A robot's cables roll in a loop round its base, under the turning column. They need a cover that a fitter can take off without disturbing the column or the cables. Heights are from the cover's seat on the base.
- The seat surrounds a round rim, 913.6 mm across and 22 high, with six M6 threads at height 11, 60° apart.
- The column's round underside, 890 mm across, turns at height 322.
- A cable track inside reaches radius 402, up to height 232.
- Cables under the column reach radius 378, up to height 308.
- For any joint in the cover there are straps with two M6 threads, 20 mm apart.
- A connector box, 306 mm wide, stands against the cover up to height 130, midway between two of the rim's threads. It can be taken off first, and leaves its cables in place.
- It carries no load but knocks. Indoors.
- Covers for 800 robots a year.

The column closes the top, so the cover has to leave sideways: it is split into two halves. One seam lies behind the connector box, so the box comes off before either half. Both are the same shape, so one press tool makes all 1,600 a year from 2 mm DC01. They are then trimmed, drilled in a jig and powder coated.

A 24 mm skirt fits round the base's rim and takes three screws per half. Above it the wall leans in by 10.7°, from 457 to 402 mm inside radius. That still clears the track by about 16 mm at its top edge, and puts the drum's upper edge 41 mm inside the column's rim, which shelters the gap. The slope also helps the pressing off its tool.

The wall ends at height 315, 7 mm under the turning column. The halves stand 1 mm apart at the seams, where one screw near the top of each edge pulls them to a strap. The 7.5 mm holes leave play for M6 screws.

The part in CadQuery (millimetres):

```python
"""Cable drum. One of two halves, which come off sideways to reach the conduits. Its seat on the base lies at z = 98."""

import math
import cadquery as cq

COATS = 0.15  # of two painted faces that meet
DRUM_R, DRUM_TOP_R, DRUM_Z, DRUM_HEIGHT, DRUM_SKIRT, DRUM_T = 457, 402, 98, 315, 24, 2
DRUM_SEAM = 1
STRAP_DOWN = 22
STRAP_SCREWS = 10
DRUM_KNEE = 10

DRUM_TOP = DRUM_Z + DRUM_HEIGHT
DRUM_LEAN = math.atan2(DRUM_R - DRUM_TOP_R, DRUM_HEIGHT - DRUM_SKIRT)
COS, SIN = math.cos(DRUM_LEAN), math.sin(DRUM_LEAN)
DRUM_SCREWS = (30, 90, 150)
SEAM_ANGLE = math.degrees(STRAP_SCREWS / DRUM_TOP_R)
SEAM_SCREWS = (SEAM_ANGLE, 180 - SEAM_ANGLE)

# centre of the bend between skirt and cone
KNEE_R = DRUM_R - DRUM_KNEE
KNEE_Z = DRUM_Z + DRUM_SKIRT - DRUM_KNEE * math.tan(DRUM_LEAN / 2)


def knee_end(radius):
    """The point (r, z) where the bend meets the cone."""
    return KNEE_R + radius * COS, KNEE_Z + radius * SIN


def screw_hole(r, z, normal, angle):
    """A drill through the sheet, from a point (r, z) on its inside, turned about the drum's axis."""
    return (
        cq.Workplane(cq.Plane(origin=(r, 0, z), xDir=(0, 1, 0), normal=normal))
        .workplane(offset=DRUM_T - 4)
        .circle(7.5 / 2)
        .extrude(4.5)
        .rotate((0, 0, 0), (0, 0, 1), angle)
    )


drum = (
    cq.Workplane("XZ")
    .moveTo(DRUM_R, DRUM_Z + COATS)
    .lineTo(DRUM_R, KNEE_Z)
    .tangentArcPoint(knee_end(DRUM_KNEE), relative=False)
    .lineTo(DRUM_TOP_R, DRUM_TOP)
    .lineTo(DRUM_TOP_R + DRUM_T / COS, DRUM_TOP)
    .lineTo(*knee_end(DRUM_KNEE + DRUM_T))
    .tangentArcPoint((DRUM_R + DRUM_T, KNEE_Z), relative=False)
    .lineTo(DRUM_R + DRUM_T, DRUM_Z + COATS)
    .close()
    .revolve(360, (0, 0, 0), (0, 1, 0))
)

# seams
drum = drum.cut(
    cq.Workplane("XY")
    .box(1000, 500 + DRUM_SEAM / 2, 500, centered=(True, False, False))
    .translate((0, -500, 0))
)

for angle in DRUM_SCREWS:
    drum = drum.cut(screw_hole(DRUM_R, DRUM_Z + 11, (1, 0, 0), angle))
for angle in SEAM_SCREWS:
    drum = drum.cut(
        screw_hole(DRUM_TOP_R + STRAP_DOWN * SIN, DRUM_TOP - STRAP_DOWN * COS, (COS, 0, SIN), angle)
    )

result = drum
```
